On the right flank of a small drone, a cover must tie the canopy to the belly, passing round the arm's root, and close the gap under the canopy's cheek.

- Datum: x aft, y right, z up from the floor.
- Canopy boss: end at (8.8, 16.8, 89.8), 4.2 mm across, pilot 1.3.
- Belly bosses: ends at (−4, 16.8, 43.8) and (2, 16.8, 43.8), 3.6 mm across, pilot 1.3.
- Canopy edge to meet, in x, z: (−50, 51.3), (−50, 60.5), (−41, 57.5). The canopy's side lies near y 18.7. Higher up, the cover's tip ends just under the canopy's edge through (−6, 99.6), (−3.4, 100.5), (0, 97.8).
- Metal side plate: outer face at y 10.7.
- Keep clear of the arm socket: flange x ±16, z 59.0 to 81.2, reaching y 14.7, or y 18.5 within 9 mm of the sleeve's axis; its sleeve, 11.2 mm across, leaves at x 0, z 69.9 and rises 10.5° outward.
- Belly lip: up to z 44.3, out to y 13.2.
- Carries the aircraft's 2.3 N when it is lifted by the canopy.
- 50,000 a year, seen from close by.

The three bosses all end at y 16.8, so the guard is a flat ABS moulding 2 mm thick that lies on them and finishes at y 18.8, level with the canopy's side. From the belly it sweeps up behind the arm, leaving the socket's sleeve free.

A 9 mm ear meets the canopy boss and two 5.8 mm ears meet the belly. Each has a 1.9 mm hole for a 1.7 mm screw and a counterbore 1 mm deep, which leaves 1 mm under the head. With only 2.3 N to carry, that is ample.

Along the upper edge of its low forward part a ledge 1.5 mm thick reaches inward by 5.9 mm. It closes the view into the flank and stops 0.2 mm short of the metal plate, so it cannot rattle on it. At the seam to the canopy the guard's edge is set back 0.2 mm, square to the seam. A shift of 0.1 mm in x and in z would leave 0.1 mm at the upright edge but only 0.06 mm across the sloping one, and two mouldings vary by more than that.

Face, counterbores and ledge all release across the aircraft, so the mould needs no side cores.

CAD program (CadQuery, mm):

```python
"""Side guard right."""

import math

import cadquery as cq

DRAFT = 1
GAP = 0.1
CLEAR_D = 1.9
SINK_D = 3.6
PLATE_Y = 10.7
CHIN_Z = 51.3
GUARD_SEAM = [(-50, CHIN_Z), (-50, 60.5), (-41, 57.5)]
GUARD_Y, GUARD_T = 18.8, 2
GUARD_LEDGE = [(-40.3, 54), (-31.2, 46.6), (-21, 47.4), (-9, 48), (1.2, 49.8), (3.3, 53.5), (4.7, 58.5)]
GUARD_INSIDE = [(9.6, 70), (11.3, 77), (9, 82), (5, 88), (0, 93.6), (-5.6, 99.3)]
GUARD_OUTSIDE = [(-3.5, 100.2), (3, 95), (12, 90), (14.8, 84), (15.6, 76), (14, 69), (8.2, 58), (6.8, 51.5), (4, 45), (-6, 42.2), (-11, 42.2), (-22, 43.2), (-36.6, 40.4), (-46.6, 49.2)]
EAR_AT, EAR_D = (8.8, 89.8), 9
FOOT_SCREWS, FOOT_EAR_D = [(-4, 43.8), (2, 43.8)], 5.8
GUARD_SINK = 1


def inset(points, by):
    """The polygon with every side moved inward."""
    turn = 1 if sum(a[0] * b[1] - b[0] * a[1] for a, b in zip(points, [*points[1:], points[0]])) > 0 else -1
    moved = []
    for a, b, c in zip([points[-1], *points], points, [*points[1:], points[0]]):
        u = cq.Vector(b[0] - a[0], b[1] - a[1]).normalized()
        v = cq.Vector(c[0] - b[0], c[1] - b[1]).normalized()
        step = cq.Vector(-u.y - v.y, u.x + v.x) * (turn * by / (1 + u.dot(v)))
        moved.append((b[0] + step.x, b[1] + step.y))
    return moved


seam = inset([*GUARD_SEAM, GUARD_LEDGE[0], GUARD_OUTSIDE[-1]], 2 * GAP)[:len(GUARD_SEAM)]  # set back square to the canopy's edge
guard = (
    cq.Workplane("XZ", origin=(0, GUARD_Y, 0))
    .polyline([*seam, *GUARD_LEDGE, *GUARD_INSIDE, *GUARD_OUTSIDE])
    .close()
    .extrude(GUARD_T)
    .pushPoints([EAR_AT])
    .circle(EAR_D / 2)
    .extrude(GUARD_T)
    .pushPoints(FOOT_SCREWS)
    .circle(FOOT_EAR_D / 2)
    .extrude(GUARD_T)
)

band = inset([*GUARD_LEDGE, (GUARD_LEDGE[-1][0], 70), (GUARD_LEDGE[0][0], 70)], -1.5)[1:len(GUARD_LEDGE) - 1]
(x0, z0), (x1, z1) = GUARD_LEDGE[0], GUARD_LEDGE[-1]
ledge = [*GUARD_LEDGE, (x1 + 1.45, z1 - 0.4), *band[::-1], (x0 - 0.95, z0 - 1.15)]
ledge_h = GUARD_Y - GUARD_T - PLATE_Y - 2 * GAP
guard = guard.union(
    cq.Workplane("XZ", origin=(0, GUARD_Y - GUARD_T, 0))
    .polyline(ledge)
    .close()
    .workplane(offset=ledge_h)
    .polyline(inset(ledge, ledge_h * math.tan(math.radians(DRAFT))))
    .close()
    .loft()
)

screws = [EAR_AT, *FOOT_SCREWS]
result = (
    guard.pushPoints(screws)
    .circle(SINK_D / 2)
    .cutBlind(GUARD_SINK)
    .pushPoints(screws)
    .circle(CLEAR_D / 2)
    .cutBlind(GUARD_T)
)
```
